Current leaves the battery of a disposable laryngoscope through this contact: from the plus button of the last AAA cell to a coil spring that feeds the lamp, about 70 mA.

Everything sits on the top plate of a plastic carrier, 1.5 mm thick; measure from its axis and outer face. A 2 mm peg, 8.5 mm off the axis, fixes the contact and is staked to a 3.2 mm head. The cell's axis is 7 mm off, 60° counterclockwise round from the peg, seen from above. Its button is 3.7 mm across and lies 1.8 mm below the outer face, up to 0.5 mm deeper with a short cell; the plate will be opened for you. The spring stands on the carrier's axis round a 5.4 mm boss. It is 5.8 mm inside and 7 mm outside, and presses with up to 6.5 N. Other contacts share the plate, so keep it compact. One per product, 200,000 a year.

One piece of strip can be both the spring's seat and the cell's contact, which saves a joint. It is stainless 301, 0.2 mm, nickel-plated and cut in a progressive die.

The seat is a flat ring, 8 mm outside with a 5.55 mm hole. It slips over the boss with 0.15 mm of play, and its land covers the whole width of the spring's wire. The coil spring itself presses it on the plate, so the ring needs no fixing of its own. A 2.6 mm arm ties it to a 4.6 mm eye on the peg.

From the eye a second arm runs 3 mm toward the cell, bends 19° down through the plate and goes on for 5.4 mm, so its rounded tip lands on the button 1.8 mm below. It is formed 7° further than it sits, about 0.7 mm at the tip, and so follows a short cell. The bend radius is four thicknesses.

The part in CadQuery (millimetres):

```python
"""Plus terminal. From the last cell to a ring under the return spring.

The origin is on the peg's axis, at the strip's outer face. z points down into the
plate, whose outer face is at z = 0.2; the carrier's axis is the ring's.
"""

from math import cos, radians, sin
import cadquery as cq

BOSS_D = 5.4
PEG_R = 8.5
PEG_D = 2
HOLE_PLAY = 0.15
STRIP_T, STRIP_W, STRIP_TIP_R, BEND_R = 0.2, 2.6, 1, 0.8
PAD_D, RING_D, RING_ARM_ANGLE = 4.6, 8, 28
TONGUE_ROOT = 3
TONGUE_ANGLE = 19
REACH = 1.8


def leg(rise, angle):
    """The straight length after a bend at which a strip has risen so far."""
    return (rise - BEND_R * (1 - cos(radians(angle)))) / sin(radians(angle))


TONGUE_L = leg(REACH, TONGUE_ANGLE)


def flap(angle, length):
    """A strip that leaves along y, bends up by the angle and runs on straight, to a round tip."""
    hinge_z = STRIP_T + BEND_R
    bend = (
        cq.Workplane("XZ")
        .center(0, STRIP_T / 2)
        .rect(STRIP_W, STRIP_T)
        .revolve(angle, (0, hinge_z - STRIP_T / 2), (1, hinge_z - STRIP_T / 2))
    )
    blade = (
        cq.Workplane("XY")
        .box(STRIP_W, length, STRIP_T, centered=(True, False, False))
        .edges("|Z and >Y")
        .fillet(STRIP_TIP_R)
        .rotate((0, 0, hinge_z), (1, 0, hinge_z), angle)
    )
    return bend.union(blade)


def arm(way, length):
    """A flat strip from the pad's centre in the given direction."""
    return (
        cq.Workplane("XY")
        .box(length, STRIP_W, STRIP_T, centered=(False, True, False))
        .rotate((0, 0, 0), (0, 0, 1), way)
    )


def terminal_pad():
    """The flat root: the eye for its peg, two arms and the ring."""
    ring_at = (PEG_R * cos(radians(45)), PEG_R * sin(radians(45)))
    ring = cq.Workplane("XY").center(*ring_at).circle(RING_D / 2).extrude(STRIP_T)
    peg_hole = cq.Workplane("XY").circle((PEG_D + HOLE_PLAY) / 2).extrude(STRIP_T)
    boss_hole = (
        cq.Workplane("XY")
        .center(*ring_at)
        .circle((BOSS_D + HOLE_PLAY) / 2)
        .extrude(STRIP_T)
    )
    return (
        cq.Workplane("XY")
        .circle(PAD_D / 2)
        .extrude(STRIP_T)
        .union(arm(90, TONGUE_ROOT))
        .union(arm(RING_ARM_ANGLE, PEG_R - BOSS_D / 2))
        .union(ring)
        .cut(peg_hole)
        .cut(boss_hole)
    )


tongue = flap(TONGUE_ANGLE, TONGUE_L).translate((0, TONGUE_ROOT, 0))

result = terminal_pad().union(tongue)
```
